This handle takes the pressing hand on a two-handed holder that bends a flexible body file. Datum: the axis of the file screw, at the file's back face.

- File: 35 mm wide, its end 14 mm ahead of the datum. An M5 screw clamps it to the handle and reaches 11.8 mm above its back.
- A strip 20 mm wide and 0.76 mm thick runs between file and handle. It must slide 1 mm each way while the file is clamped. With no file, the same screw clamps the strip and reaches 13 mm above it.
- Link: an eye 4 mm thick on a 4 x 24 mm spring pin, 73 mm behind the datum and 45 mm up. It swings 12 degrees each way and carries 600 N.
- The file can curve up toward the handle at 860 mm radius.
- The palm presses down with 100 N.
- Nothing wider than the file, or more than 24 mm ahead of the datum.
- Light; damp workshop; 10,000 a year. Our pressure dies take walls to 7 mm only.

The palm needs a solid knob, and 7 mm walls rule out a pressure die. I choose a gravity die casting in A356, parted on the middle plane with 2 degrees of draft, then painted.

The knob is 33 mm across, inside the file's width. Its centre is 7.5 mm behind the screw, over the seat, so pressing does not tip the handle.

The seat is faced and grooved 20.4 mm wide and 1.2 mm deep. The file bears on the lands beside the groove, and the strip keeps 0.44 mm of play and slides. Behind the seat the underside rises on a 70 mm radius, well clear of the curved file.

The arm is a plate with a 9 mm rib. At 600 N it sees about 600 × 35 / 340 mm³ = 62 MPa, against some 90 MPa yield. Near the pin the rib widens to 14 mm, which leaves 4.8 mm on each side of the 4.4 mm slit for the eye.

The M5 thread runs to 17 mm above the datum, so neither screw position bottoms.

The model, in build123d:

```python
"""Front handle."""

from math import acos, atan2, copysign, degrees
from build123d import *

STRIP_L = 354
STRIP_W = 20
GROOVE_W, GROOVE_DEPTH = STRIP_W + 0.4, 1.2  # play is left when the teeth have bedded into the lands
SCREW_D = 5
SCREW_PITCH = 0.8
PIN_D = 4
SOLE_W, FORK_W, RIB_W, PIN_Y = 26, 14, 9, 45
FORK_GAP, FORK_DEPTH = 4.4, 14
BOSS_RING_D, BOSS_RING_H, PIN_MOUTH = 8, 0.3, 4.8
DRAFT, EDGE_R, RIB_EDGE_R, BLEND, THROAT_R = 2, 1, 2, 1, 1.5
SEAT_STOCK = 1  # faced off the casting
TAP_DEPTH, DRILL_DEPTH = 17, 19.5
FRONT_PIN, FRONT_BOSS_D, FRONT_BOSS_ARC, FRONT_FORK_ANGLE = (73, PIN_Y), 14, 250, 50
FRONT_SOLE = [(47.5, 4.5, 62), (-14.5, 7, 2), (-14.5, 1, 2), (-5, -SEAT_STOCK, 20), (56, -SEAT_STOCK, 70)]
FRONT_RIB = [(10, 3, 0), (43, 3, 55), (63, 24, 0), (57, 31, 0), (37, 14, 55), (10, 14, 0)]
FRONT_FORK = [(51, 28.5, 1.5), (58.5, 19, 0), (68, 29, 40), (76, 44, 0), (69.5, 49, 0), (60, 37.5, 50)]
STEM = [(-12, 3, 0), (34, 3, 0), (40, 8, 0), (15, 16.5, 10), (15.5, 38, 0), (-0.5, 38, 0), (0, 23, 7), (-11, 21.5, 0)]
STEM_W, STEM_TAPER, STEM_EDGE_R, NOSE_R = 21, 5, 7, 2
KNOB_X, KNOB_Y, KNOB_D, KNOB_H = 7.5, 45, 33, 23
KNOB_BLEND, RIB_BLEND, STEM_BLEND = 6, 4, 2


def outline(corners, z=0):
    """A closed outline of straights and tangent arcs."""
    with BuildSketch(Plane.XY.offset(z)) as sketch:
        with BuildLine():
            FilletPolyline([c[:2] for c in corners], radius=[c[2] for c in corners], close=True)
        make_face()
    return sketch.sketch


def sole_outline(corners, pin, boss_d, boss_arc):
    """Sole and arm: the underside runs on a tangent into the boss of the pin."""
    reach = Vector(corners[-1][:2]) - Vector(pin)
    start = degrees(atan2(reach.Y, reach.X) + copysign(acos(boss_d / 2 / reach.length), boss_arc))
    with BuildSketch() as sketch:
        with BuildLine():
            boss = CenterArc(pin, boss_d / 2, start, boss_arc)
            throat = boss @ 1 + (boss % 1) * 2 * THROAT_R
            FilletPolyline(boss @ 1, throat, *[c[:2] for c in corners], boss @ 0, radius=[THROAT_R] + [c[2] for c in corners])
        make_face()
    return sketch.sketch


def cast_pad(sketch, width, edge_r=EDGE_R, angle=DRAFT):
    """The half of a cast feature above the parting plane, drafted and rounded."""
    with BuildPart() as pad:
        extrude(sketch, width / 2, dir=(0, 0, 1))
        draft(pad.faces().sort_by(Axis.Z)[1:-1], Plane.XY, angle)
        fillet(pad.edges().group_by(Axis.Z)[-1], edge_r)
    return pad.part


def seams(part):
    """The inside corners that the last feature of a half casting has made."""
    return part.edges(Select.NEW).filter_by(lambda edge: edge.center().Z > 0.01)


def front_casting():
    with BuildPart() as stem:
        # Nose and neck, fully rounded and narrowing toward the knob
        extrude(outline(STEM), SOLE_W / 2, dir=(0, 0, 1))
        draft(stem.faces().sort_by(Axis.Z)[1:-1], Plane.XY, DRAFT)
        split(bisect_by=Plane.XY.offset(STEM_W / 2).rotated((-STEM_TAPER, 0, 0)), keep=Keep.BOTTOM)
        fillet(stem.faces().sort_by(Axis.Z)[-1].edges().sort_by(Axis.Y)[2:-1], STEM_EDGE_R)
        fillet(stem.edges().filter_by(GeomType.ELLIPSE).sort_by_distance(STEM[-1][:2])[0], NOSE_R)
        # Knob
        with BuildSketch(Plane((KNOB_X, KNOB_Y, 0))):
            with BuildLine():
                arc = EllipticalCenterArc((0, 0), KNOB_D / 2, KNOB_H / 2, -90, arc_size=180)
                Line(arc @ 1, arc @ 0)
            make_face()
        revolve(axis=Axis((KNOB_X, 0, 0), (0, -1, 0)), revolution_arc=180)
        fillet(seams(stem), KNOB_BLEND)
    with BuildPart() as part:
        add(cast_pad(sole_outline(FRONT_SOLE, FRONT_PIN, FRONT_BOSS_D, FRONT_BOSS_ARC), SOLE_W))
        add(cast_pad(outline(FRONT_RIB), RIB_W, RIB_EDGE_R))
        fillet(seams(part), RIB_BLEND)
        add(cast_pad(outline(FRONT_FORK), FORK_W))
        fillet(seams(part), BLEND)
        add(stem.part)
        fillet(seams(part), STEM_BLEND)
        with Locations((*FRONT_PIN, SOLE_W / 2)):
            Hole(BOSS_RING_D / 2, BOSS_RING_H)
        mirror(about=Plane.XY)  # the far side
    return part.part


def machined(casting, pin, fork_angle, seat_y=0):
    """A handle: seat faced, fork slit, pin hole drilled, screw hole tapped M5."""
    with BuildPart() as part:
        add(casting)
        split(bisect_by=Plane.ZX.offset(seat_y))
        with Locations(Location(pin, fork_angle)):
            Box(2 * FORK_DEPTH, 4 * FORK_DEPTH, FORK_GAP, mode=Mode.SUBTRACT)
        with Locations((*pin, SOLE_W / 2 - BOSS_RING_H)):
            CounterSinkHole(PIN_D / 2, PIN_MOUTH / 2, SOLE_W, 90)
        with Locations(Plane.XZ.offset(-seat_y)):
            CounterBoreHole((SCREW_D - SCREW_PITCH) / 2, SCREW_D / 2, TAP_DEPTH, DRILL_DEPTH)
    return part.part


with BuildPart() as part:
    add(machined(front_casting(), FRONT_PIN, FRONT_FORK_ANGLE))
    Box(STRIP_L, 2 * GROOVE_DEPTH, GROOVE_W, mode=Mode.SUBTRACT)  # the strip's groove

result = part.part
```
